A robot vacuum speaks through a small loudspeaker that lies face down on a grille in its floor plate. Design the piece that keeps it there. Measure from the speaker's axis and the plate's upper face.

- Speaker: 28 mm across, 5.5 g. Its magnet is 13.5 mm across, with its flat back 5 mm up. The frame round the magnet reaches 3.2 mm up.
- Two bosses stand 19.5 mm either side of the axis. Their tops are also 5 mm up, with pilot holes for 2.2 mm screws.
- The wires leave the speaker 9.6 mm from the axis, square to the line of the bosses, and must stay free.
- The speaker must not shift in a parcel drop; take 100 g.

Indoor air, some dust. 50,000 a year.

At 100 g the speaker pushes with 0.0055 × 981 = 5.4 N, so a light bridge between the bosses is enough. I mould it in ABS, with all its features drawn in one direction.

The bar is 7.2 mm wide and 2 mm thick, and swells to a 17 mm disc over the magnet. The disc ends 8.5 mm from the axis, short of the wires at 9.6 mm. The bar is weakest beside the disc: 2.7 N × 12 mm over a section modulus of 4.8 mm³ gives about 7 MPa.

A ring under the disc, 13.8 mm inside and 1.5 mm deep, drops round the magnet and stops it sliding. Two 2.5 mm holes clear the screws.

Magnet and bosses are level, so the screws alone give no certain clamping force. With 0.1 mm of tolerance on each, the speaker could lie 0.2 mm loose and shift by that in a drop, which the brief forbids. So a 10 mm³ drop of neutral-cure silicone goes on the magnet before the holder is screwed down. It fills this gap, and its bond also stops any slide in the 0.15 mm of play round the magnet. In the widest gap it still spreads 8 mm wide, and carries the 5.4 N at 0.1 MPa, where silicone holds about 1 MPa. The plate stays level, grille down, until the silicone has set, which takes a day or two; so the speaker sets resting on the plate. Later, speaker and holder are replaced together. A 0.3 mm step under the disc would press on the magnet without silicone, but it would keep the bar bent by up to 0.5 mm, and ABS creeps under such a load. Rattle at full volume is still to be tested.

CAD program (build123d, mm):

```python
"""Speaker holder. Its origin is on the speaker's axis, level with the boss tops: z = 0 lies 5 above the plate's upper face."""

import math
from build123d import *

THIN = 2
DRAFT = 0.6
SMALL = (4.8, 1.8, 2.5)


def both(*spots):
    """Each spot on the left and on the right."""
    return [(side * x, y) for side in (1, -1) for x, y in spots]


SPEAKER_SCREWS = both((19.5, 0))


def disc(d, at=(0, 0)):
    with BuildSketch() as s:
        with Locations(at):
            Circle(d / 2)
    return s.sketch


def hull(*circles):
    """The taut outline round circles (x, y, r), given anticlockwise."""
    ways = [math.atan2(b[1] - a[1], b[0] - a[0]) - math.acos((a[2] - b[2]) / math.dist(a[:2], b[:2])) for a, b in zip(circles, circles[1:] + circles[:1])]
    on = lambda c, way: (c[0] + c[2] * math.cos(way), c[1] + c[2] * math.sin(way))
    with BuildSketch() as s:
        with BuildLine():
            for k, c in enumerate(circles):
                ThreePointArc(on(c, ways[k - 1]), on(c, ways[k - 1] + (ways[k] - ways[k - 1]) % math.tau / 2), on(c, ways[k]))
                Line(on(c, ways[k]), on(circles[(k + 1) % len(circles)], ways[k]))
        make_face()
    return s.sketch


def each(sketch, places):
    """Copies of a sketch at spots or locations."""
    return [sketch.moved(p if isinstance(p, Location) else Location(p)) for p in places]


def faces_of(sketches):
    return [f for s in (sketches if isinstance(sketches, list) else [sketches]) for f in s.faces()]


def drafted(sketches, z0, z1, draft=DRAFT):
    """Sketches drawn from z0 to z1; they narrow toward z1, or widen with a negative draft."""
    solids, way = [], math.copysign(1, z1 - z0)
    for face in faces_of(sketches):
        solid = Solid.extrude(face.moved(Location((0, 0, z0))), (0, 0, z1 - z0))
        if draft:
            sides = [f for f in solid.faces() if abs(f.normal_at().Z) < 0.5]
            solid = solid.draft(sides, Plane((0, 0, z0), z_dir=(0, 0, way)), draft)
        solids.append(solid)
    return solids


def rods(spots, d, z0, z1, draft=DRAFT):
    return drafted(each(disc(d), spots), z0, z1, draft)


def pad(sketches, z0, z1, draft=DRAFT):
    add(drafted(sketches, z0, z1, draft))


def holes(spots, d, z0, z1, draft=0):
    add(rods(spots, d, z0, z1, draft), mode=Mode.SUBTRACT)


with BuildPart() as holder:
    pad([hull(*[(x, y, 3.6) for x, y in SPEAKER_SCREWS]), disc(17)], THIN, 0, 2)  # a drop of silicone bonds the disc to the magnet
    pad(disc(16.2).cut(disc(13.8)), 0, -1.5, 2)
    holes(SPEAKER_SCREWS, SMALL[2], 0, THIN)

result = holder.part
```
